Design the driven arm, shoulder to coupling, of a drawing toy; 100,000 a year. Datum: shoulder axis, arm plane z 0, x along the arm, y to the front.

- Motor above, face at z 14.5, with a 9 mm nose down to z 13.0: shaft 5 mm, 10 mm long, flats 3 mm apart on its last 6 mm. It gives torque only.
- Bearing above: 9.1 mm bore from z 7.3. Motor bosses 19 mm from the axis end at z 7.0.
- Below: a second hub's face at z -3.0, with a 4.84 mm pilot up to z 3.8.
- Between the hubs: a spring, 8.5 mm inside, top at z 3.25, its 0.5 mm hook at (4.5, 12).
- Swing: 32 degrees back to 39 ahead. Swung fully back, an 8.9 mm column stands 20.7 mm along and 8.3 mm behind the centreline.
- Outer arm: tongue 8 x 4.4 x 6.8 mm, entering at x 83. A quarter-turn cuff, 13.7 mm bore, lugs 10.7 mm apart and 2 mm thick, locks it.
- Worst load: 4.1 N upward at an elbow 104 mm along and 56 mm to the front.

The spring fills the space round the axis at arm height, so the hub sits above it and the bar drops down beside it. The root between them is 3.5 mm thick. Bending is worst in the narrowed, grooved bar 23 mm out: 4.1 N x 81 mm / 17 mm³ = 20 MPa before twist. Taken as 7 x 3.5 mm, what the groove leaves, the bar has a twist of 4.1 N x 56 mm / 21 mm³ = 11 MPa in shear. Together that is √(20² + 3 x 11²) = 28 MPa, which ABS carries: it yields at about 40. From 10 mm out the root slopes down at 14 degrees and passes under the motor bosses.

A 9 mm journal runs in the bearing, and a sleeve inside the spring turns on the pilot. The shaft's flats fit loosely, so they give torque alone.

The bar is 9.4 x 5 mm, narrowed to 7 mm from behind near the root. At full width it would hit the column. Grooves keep the moulded sections thin.

At the end a 13.4 mm head has flats 10.4 mm apart. The cuff's lugs pass them, then wedge on the head's sloping back, while a socket takes the tongue.

The model, in build123d:

```python
"""Left inner arm."""

import math
from build123d import *

draft = 0.5
rib_t = 1.2
lead_in = 0.4
arm_t = 5
arm_r = 1.5
arm_gap = 0.05
inner_w, waist_w, waist_end, flare_end = 9.4, 7, 26, 36  # the waist is cut from the back, to pass the column
groove_w = 2.3
shallow_depth = 1.5  # in the upper arms, which the pen's weight twists
left_pose, right_pose = 8, 18  # degrees that the two arms stand ahead of straight out sideways; here they only set the spring's turns
cuff_at = 73
cuff_d = 19
cuff_nose = 16
head_d, head_flats, neck_at, neck_end, head_end, wedge = 13.4, 10.4, 74.4, 76.6, 83, 0.1
cuff_turn, cuff_spare, head_lead = 90, 12, 1  # degrees from open to tight, and beyond
tongue_w = 8
tongue_t = 4.4
tongue_l = 6.8
nose_h = 1.5
shaft_d = 5
shaft_l = 10
flats = 3
flats_l = 6
motor_gap = 14.5  # arm plane to each motor's face
hub_gap, shaft_spare, flats_play = 0.6, 0.5, 0.04  # a shaft may be 0.5 longer or shorter, and neither end of its flats bears
hub_journal = 9
pilot_d, pilot_play, pilot_sleeve_d = 5, 0.16, 7.6  # greased
root_r, root_t, root_l, root_taper, root_slope, root_floor, spring_ear_t = 7, 3.5, 22, 10, 14, 3.2, 2
coil_d = 9
coil_pitch = 0.75
coil_turns = 7
spring_wire = 0.5
spring_leg = 12
coil_low = -2.5
hook_ahead = 90
slope = math.tan(math.radians(draft))
coil_angle = 360 * coil_turns + left_pose + right_pose + hook_ahead
coil_h = coil_pitch * coil_angle / 360
LEFT, RIGHT = 1, -1  # also the side of the arm plane on which that arm's motor and forearm lie
hub_face = {LEFT: coil_low + coil_h + spring_wire, RIGHT: coil_low - spring_wire}  # the spring lies between them
hooks = {LEFT: Vector(spring_leg, -coil_d / 2).rotate(Axis.Z, hook_ahead), RIGHT: Vector(spring_leg, coil_d / 2)}
shaft_end = motor_gap - shaft_l - shaft_spare  # from the arm plane


def cone(at, d, root, tip, lean=slope):
    """d across at the height tip, and growing toward the height root."""
    h = abs(tip - root)
    return Solid.make_cone(d / 2 + h * lean, d / 2, h, Plane((*at, root), z_dir=(0, 0, tip - root)))


def bosses(places, d, root, tip, mode=Mode.ADD):
    add([cone(at, d, root, tip) for at in places], mode=mode)


def holes(places, d, mouth, end, chamfered=True):
    way = math.copysign(1, end - mouth)
    add([Solid.make_cylinder(d / 2, abs(end - mouth), Plane((*at, mouth), z_dir=(0, 0, way))) for at in places], mode=Mode.SUBTRACT)
    if chamfered:
        add([cone(at, d - 0.2, mouth, mouth + way * lead_in, lean=1) for at in places], mode=Mode.SUBTRACT)


def ribs(lines, root, tip, t=rib_t, mode=Mode.ADD):
    """A rib along each line (a, b), t thick at its free edge."""
    h = abs(tip - root)
    for a, b in lines:
        a, b = Vector(a), Vector(b)
        foot = Plane((a + b) / 2 + Vector(0, 0, root), x_dir=b - a, z_dir=(0, 0, tip - root))
        extrude(Face.make_rect((b - a).length + 2 * h * slope, t + 2 * h * slope, foot), h, taper=draft, mode=mode)


def turned(points, arc=360, start=0, mode=Mode.ADD):
    """The outline (radius, height), revolved about z."""
    outline = Face(Wire.make_polygon([(r, 0, z) for r, z in points])).rotate(Axis.Z, start)
    revolve(outline, Axis.Z, arc, mode=mode)


def flatted_bore(face, way, mouth, play):
    """The seat of the shaft of a stepper whose face is at that height: 5 across, with flats 3 apart that carry the torque.
    A negative play is a press fit, which has no draft; a loose one has its play at the shaft's tip."""
    flats_from, loose = face + way * (shaft_l - flats_l + shaft_spare), play > 0
    wider = 2 * (flats_l - shaft_spare) * slope if loose else 0
    with BuildSketch(Plane.XY.offset(flats_from)) as seat:
        Circle((shaft_d + wider + (0.1 if loose else play)) / 2)
        Rectangle(2 * shaft_d, flats + wider + play, mode=Mode.INTERSECT)
    extrude(seat.sketch, way * flats_l, taper=draft if loose else 0, mode=Mode.SUBTRACT)
    bearing((0, 0), shaft_d + 0.3, mouth, flats_from)
    add(cone((0, 0), flats, flats_from, flats_from + way * lead_in, lean=1), mode=Mode.SUBTRACT)


def bearing(at, d, mouth, end):
    """A bore with the draft of what goes into it: d across at its end, and a lead-in at its mouth."""
    bosses([at], d, mouth, end, Mode.SUBTRACT)
    add(cone(at, d, mouth, mouth + math.copysign(lead_in, end - mouth), lean=1), mode=Mode.SUBTRACT)


def grooves(start, end, places, way=1, width=groove_w, depth=shallow_depth):
    """Coring along x, from the underside (way 1) or the top."""
    ribs([((start, y), (end, y)) for y in places], -way * arm_t / 2, way * (depth - arm_t / 2), width, Mode.SUBTRACT)


def tongue(length, behind=0.0):
    """The keyed taper of the coupling, from the head's face toward the body."""
    with BuildPart() as taper:
        with BuildSketch(Plane.YZ.offset(head_end)) as section:
            RectangleRounded(tongue_w, tongue_t, 1.4)
        extrude(amount=-length, taper=1)
        if behind:
            extrude(section.sketch, behind)
    return taper.part


def collar(section, start, end, back_slope=slope):
    """A disc across the arm, its faces drafted from the arm's middle plane."""
    back, lean = cuff_d * back_slope, cuff_d * slope
    with BuildPart(mode=Mode.PRIVATE) as disc:
        extrude(Plane.YZ.offset(start) * section, end - start)
        with BuildSketch(Plane.XZ):
            Polygon((start, 0), (start + back, -cuff_d), (end - lean, -cuff_d), (end, 0), (end - lean, cuff_d), (start + back, cuff_d), align=None)
        extrude(amount=cuff_d, both=True, mode=Mode.INTERSECT)
    add(disc.part)


def root_top(side, below=0.0):
    """The slope along which an inner arm's root runs out into its bar."""
    return Plane((root_taper, 0, hub_face[side] + side * (root_t - below)), z_dir=(math.tan(math.radians(root_slope)), 0, side))


side = LEFT

face, far, hook = hub_face[side], -side * arm_t / 2, (hooks[side].X, hooks[side].Y)
bar_from, mouth, back = coil_d / 2 + 1.6, side * (motor_gap - nose_h - hub_gap), inner_w / 2 - waist_w
waist = side * (inner_w - waist_w) / 2
outline = [(root_l - 2, back), (waist_end, back), (flare_end, -inner_w / 2), (neck_at - 0.5, -inner_w / 2), (neck_at - 0.5, inner_w / 2), (root_l - 2, inner_w / 2)]
with BuildSketch() as stop:
    Circle(cuff_nose / 2 - 0.1)
with BuildSketch() as head:
    Circle(head_d / 2)
    Rectangle(cuff_d, head_flats, mode=Mode.INTERSECT)
with BuildPart() as root:
    with BuildSketch(Plane.XY.offset(face)):
        Polygon((0, 0.3 - root_r), (root_l, waist - waist_w / 2 - 0.25), (root_l, waist + waist_w / 2 + 0.25), (0, root_r - 0.3), align=None)
    extrude(amount=side * root_t, taper=1)
    bosses([(0, 0)], 2 * root_r, face, face + side * root_t)
    split(bisect_by=root_top(side), keep=Keep.BOTTOM)
with BuildPart() as core:
    ribs([((bar_from + 1.8, waist), (root_l, waist))], far, face, 3)
    split(bisect_by=root_top(side, root_floor), keep=Keep.BOTTOM)
with BuildPart() as arm:
    with BuildSketch():
        Polygon(*[(x, side * y) for x, y in outline][::side], align=None)
    extrude(amount=arm_t / 2, both=True)
    fillet([e for e in arm.edges() if abs((e % 0).X) > 0.9], arm_r)
    # Root, with an ear for the spring's hook
    ribs([((bar_from, waist), (root_l, waist))], face, far, waist_w + 0.2)
    add(root.part)
    with BuildSketch(Plane.XY.offset(face)):
        Circle(coil_d / 2 + 1)
        with Locations(hook):
            Circle(2)
        make_hull()
    extrude(amount=side * spring_ear_t)
    holes([hook], 1, face, face + side * root_t)
    add(core.part, mode=Mode.SUBTRACT)
    grooves(root_l + 1.2, flare_end - 4, [waist], side, 3)
    grooves(flare_end - 1.5, cuff_at - 1.5, [-1.7, 1.7], 1, 2)
    # Hub: a journal, and a loose seat for the shaft's flats. The left hub stands on the right one and turns on its pilot
    turned([(0, face), (hub_journal / 2 + abs(mouth - face) * slope, face), (hub_journal / 2, mouth - side * lead_in), (hub_journal / 2 - lead_in, mouth), (0, mouth)])
    if side == LEFT:
        bosses([(0, 0)], pilot_sleeve_d, face, hub_face[RIGHT] + arm_gap)
        bearing((0, 0), pilot_d, hub_face[RIGHT] + arm_gap, shaft_end)
    else:
        r, tip = (pilot_d - pilot_play) / 2, shaft_end - 0.2
        turned([(0, face), (r + (tip - face) * slope, face), (r, tip - 0.3), (r - 0.3, tip), (0, tip)])
        bosses([(0, 0)], 2, tip, -shaft_end, Mode.SUBTRACT)
    flatted_bore(side * motor_gap, -side, mouth, flats_play)
    # Bayonet head: the cuff's lugs pass its flats, and in a quarter turn to the right wedge tight on its sloping back.
    # Turned back, they stop on two corners of the neck, in line with the flats
    collar(stop.sketch, cuff_at + 0.2, neck_at)
    collar(head.sketch, neck_end, head_end, wedge)
    with BuildSketch(Plane.YZ.offset(neck_at - 0.2)):
        Circle(head_flats / 2 - 0.1)
        free = 180 - cuff_turn - cuff_spare
        corner = [(0, 0), (0, head_flats / 2), (-head_flats / 2 * math.tan(math.radians(free / 2)), head_flats / 2), Vector(0, head_flats / 2).rotate(Axis.Z, free)]
        with PolarLocations(0, 2):
            Polygon(*corner, align=None)
    extrude(amount=neck_end - neck_at + 1)
    with BuildSketch(Plane.XZ):
        with Locations((head_end, head_flats / 2), (head_end, -head_flats / 2)):
            RegularPolygon(head_lead, 4)
    extrude(amount=head_d, both=True, mode=Mode.SUBTRACT)
    add(tongue(tongue_l + 0.4), mode=Mode.SUBTRACT)

result = arm.part
```
